Inside a network socket, eight sprung contacts lie side by side under the plug. This insulating part keeps them in order. Sizes in mm from the centre of the plug face; the contacts are on the lower side.

- Contacts: 0.45 wide, 0.3 thick, 1.02 pitch. Their tips end 3.3 behind the face and 4.7 below centre, slope down forward at 35°, and spring upward. Hold them at that height. A plug pushes the tips down by up to 1.1.
- Four contacts leave rearward 4.7 below centre, the outermost reaching 4.1 from the middle.
- The metal body's channel is 10.6 wide, from 3.0 to 7.2 below centre, starting 1.6 behind the face and widening rearward by 0.6° a side. Contacts mustn't touch it.
- The plug passes 3.5 below centre and stops 8.5 behind the face. From 12 behind the face the body is open above the channel too, 11.9 wide.
- Fasten to a plate 13.4 to 14.9 behind the face, which has two slots 1.0 x 1.74, 4.75 either side and 3.1 below centre.
- Soldering follows nearby. V-0; one per jack, 1,000,000 a year.

Soldering heat and thin walls between contacts call for glass-filled PBT, V0, injection moulded in a plain two-plate mould.

The part is a tray, 10.5 wide at the rear and drafted 0.6° like the channel. Its top lies 3.6 below centre, just clear of the plug. The floor and 1.0 side rails keep the contacts off the body, and the trough is open at the rear for the four that leave there.

At the front, eight slots of 0.6 give each contact 0.075 a side and leave 0.42 of plastic between neighbours. Each slot's roof slopes at 35°, as the tip does, and forms a lip that holds the tip down against its spring. The slot's floor is 6.3 below centre, so a tip pushed down 1.1 still moves freely.

Two tongues, 1.0 x 1.8, press into the plate's slots with 0.06 of interference.

CAD program (FreeCAD, mm):

```python
"""Contact comb. A tray that keeps the contacts apart and off the body, and holds their tips bent under its lip. Two tongues press into the slotted plate behind it"""

from math import cos, radians, tan
import FreeCAD as App
import Part
from FreeCAD import Vector

DRAFT = 0.6
PITCH = 1.02
FACE_WALL = 1.6
BAY_Z = 12
POCKET_Z = 13.4
CHANNEL_Y = -7.2
BOARD_H = 15.7
BOARD_Z = 14.9
CONTACT_T = 0.3
TOUCH_Y = -2.4
TOUCH_Z = 7.4
ARM_ANGLE = 14
LEAD_Z = 6.2
LEAD_ANGLE = 35
COMB_W, COMB_FLOOR, RAIL_T, RAIL_Y, CONTACT_SLOT = 10.5, 0.85, 1, -3.6, 0.6
COMB_BED, COMB_LIP, COMB_TEETH, TONGUE_Y, TONGUE_H = 2.6, 3.9, 4.4, -3.1, 1.8
CONTACT_X = [(pin - 3.5) * PITCH for pin in range(8)]
COMB_Y = CHANNEL_Y - 0.05


def on_arm(z):
    """A point of the contacts' middle line, in y and z: the arm that the plug wipes, and the steeper lead-in ahead of it."""
    return TOUCH_Y + (max(z, LEAD_Z) - TOUCH_Z) * tan(radians(ARM_ANGLE)) - max(LEAD_Z - z, 0) * tan(radians(LEAD_ANGLE)), z


def drafted_block(width, height, y, bottom):
    """A block that stands on y and narrows by the draft from POCKET_Z down to its bottom."""
    inset = (POCKET_Z - bottom) * tan(radians(DRAFT))
    sections = []
    for z, d in ((POCKET_Z, 0), (bottom, inset)):
        x, y1, y2 = width / 2 - d, y + d, y + height - d
        sections.append(Part.makePolygon([
            Vector(-x, y1, z), Vector(x, y1, z), Vector(x, y2, z), Vector(-x, y2, z), Vector(-x, y1, z),
        ]))
    return Part.makeLoft(sections, True, True)


def comb_room():
    """The comb's trough, and a slot for each contact's tip, whose roof slopes as the tip does."""
    floor, roof = COMB_Y + COMB_FLOOR, CONTACT_T / 2 / cos(radians(LEAD_ANGLE))
    room = drafted_block(COMB_W - 2 * RAIL_T, BOARD_H, floor, COMB_TEETH)
    outline = [(floor + 0.1, COMB_TEETH), (floor + 0.1, COMB_BED), *[(on_arm(z)[0] + roof, z) for z in (COMB_BED, COMB_LIP)],
               (RAIL_Y, COMB_LIP), (RAIL_Y, COMB_TEETH)]
    points = [Vector(-CONTACT_SLOT / 2, y, z) for y, z in outline]
    slot = Part.Face(Part.makePolygon(points + points[:1])).extrude(Vector(CONTACT_SLOT, 0, 0))
    return room.multiFuse([slot.translated(Vector(x, 0, 0)) for x in CONTACT_X])


tongues = [
    Part.makeBox(RAIL_T, TONGUE_H, BOARD_Z - BAY_Z - 0.2, Vector(x, TONGUE_Y - TONGUE_H / 2, BAY_Z + 0.1))
    for x in (-COMB_W / 2, COMB_W / 2 - RAIL_T)
]

comb = (
    drafted_block(COMB_W, RAIL_Y - COMB_Y, COMB_Y, FACE_WALL + 0.1)
    .cut(comb_room())
    .multiFuse(tongues)
    .removeSplitter()
)

result = comb
Part.show(result)
```
